- Moves up and down in a channel on a screw and carries a welding head on its front. Datum: the screw's axis, at the slider's mid-height.
- Screw: Tr 12 × 2. At the slider's lowest position the screw's end is only 1 mm below mid-height.
- Guide rods: hardened, 6 across, at x −5, y ±18. One can be set inward to take out play.
- Channel: walls at y ±17.5, floor at x 9, front edges at x −12.
- Stops: 101 apart along the screw; 65 of travel is needed.
- Head: a base 42 × 36 bolts against the front, clear of the channel's edges, by four M3 screws on a 24 × 24 square.
- Load: 5.7 N m, tipping the slider sideways between the rods, and at the same time up to 5.6 N m, tipping it forward out of the channel, because the head hangs in front of the screw as well as beside it.
- Spatter nearby, little grease. 300 a year.

Nut and guide shoe are one block of phosphor bronze, which runs on steel with little grease. It is 21 × 34 × 36 and uses all the height that the travel leaves, because length resists tipping: over about 24 mm, 5.7 N m sideways makes 240 N at each end, and 5.6 N m forward makes 230 N. One rod may have to take both, 330 N aslant. On roughly 12 × 4.4 mm of groove, measured square to that force, this is 6.3 MPa. At its other end the same rod takes the 230 N forward alone, on 12 mm of a flank only 2 mm deep: 9.6 MPa, which the bronze bears at the slow pace of a hand-turned screw.

The rods' centres lie 1 mm outside the block. Each way is therefore a shallow groove of 6.05 diameter that holds its rod in both directions. They are reamed as whole holes beside the nut's bore, then opened by milling the outline, so all three stay parallel.

The thread fills only the upper 18 mm, nine turns, because the screw doesn't reach lower at the bottom of the travel. Below it the bore opens to 13. The front stands 0.5 proud of the channel, so the head's base never rubs, and has four M3 threads 7.5 deep.

The part in build123d (millimetres):

```python
"""Slider."""

from math import copysign, radians, tan
from build123d import *

X = Vector(1, 0, 0)
Z = Vector(0, 0, 1)
SIDES = (-1, 1)
PITCH = {3: 0.5, 4: 0.7, 5: 0.8, 6: 1.0, 8: 1.25, 10: 1.5}
SLIDE_D = 25
SLIDE_FLOOR = 4
SLIDE_GAP = 35
SCREW_X = -13
SCREW_D = 12
SCREW_LEAD = 2
ROD_X = -18
ROD_Y = 18
ROD_D = 6
SLIDER_H = 36
SLIDER_GAP = 0.5
SLIDER_SCREW = 12
SLIDER_FRONT = -SLIDE_D - SCREW_X - SLIDER_GAP
LOW = (Align.CENTER, Align.CENTER, Align.MIN)


def block(xs, ys, zs, mode=Mode.ADD):
    with Locations(Pos(*(sum(v) / 2 for v in (xs, ys, zs)))):
        Box(*(abs(b - a) for a, b in (xs, ys, zs)), mode=mode)


def hole(spots, way, d, depth, lead=0):
    with Locations(*(Plane(p, z_dir=way) for p in spots)):
        Cylinder(d / 2, depth, align=LOW, mode=Mode.SUBTRACT)
        if lead:
            Cone(d / 2 + lead, d / 2, lead, align=LOW, mode=Mode.SUBTRACT)


def tapped(spots, way, m, depth):
    """A blind thread, drilled three pitches deeper."""
    hole(spots, way, m, depth)
    hole(spots, way, m - PITCH[m], depth + 3 * PITCH[m])


def helical_groove(d, depth, root_w, angle, lead, turns):
    """Cuts a right-hand groove about z that passes +x at z = 0; with a negative depth, into the wall of a bore."""
    top_w, root, top = root_w + 2 * (abs(depth) + 0.2) * tan(radians(angle / 2)), d / 2 - depth, d / 2 + copysign(0.2, depth)
    corners = [(root, -root_w / 2), (top, -top_w / 2), (top, top_w / 2), (root, root_w / 2)]
    section = Face(Wire.make_polygon([(r, 0, z) for r, z in corners]))
    one_turn = Solid.sweep(section, Wire([Edge.make_helix(lead, lead, d / 2)]), is_frenet=True)
    for k in turns:
        add(one_turn.moved(Pos(0, 0, k * lead)), mode=Mode.SUBTRACT, clean=False)


THREAD_DEPTH, THREAD_ROOT_W = 1.25, 0.6
NUT_BORE, NUT_ROOT_W, NUT_L, NUT_RELIEF = SCREW_D - SCREW_LEAD, THREAD_ROOT_W + 0.1, 18, 13
SLIDER_SCREWS = [(a * SLIDER_SCREW, b * SLIDER_SCREW) for a in SIDES for b in SIDES]
ROD_SEAT_D = ROD_D + 0.05

half, side = SLIDER_H / 2, SLIDE_GAP / 2 - SLIDER_GAP
with BuildPart() as slider:
    block((SLIDER_FRONT, -SLIDE_FLOOR - SCREW_X - SLIDER_GAP), (-side, side), (-half, half))
    hole([(ROD_X - SCREW_X, s * ROD_Y, half) for s in SIDES], -Z, ROD_SEAT_D, SLIDER_H)
    hole([(0, 0, half)], -Z, NUT_BORE, NUT_L)
    hole([(0, 0, -half)], Z, NUT_RELIEF, SLIDER_H - NUT_L)
    tapped([(SLIDER_FRONT, y, z) for y, z in SLIDER_SCREWS], X, 3, 7.5)
    helical_groove(NUT_BORE, -THREAD_DEPTH, NUT_ROOT_W, 30, SCREW_LEAD, range(-1, NUT_L // SCREW_LEAD + 1))  # Tr 12 x 2

result = slider.part
```
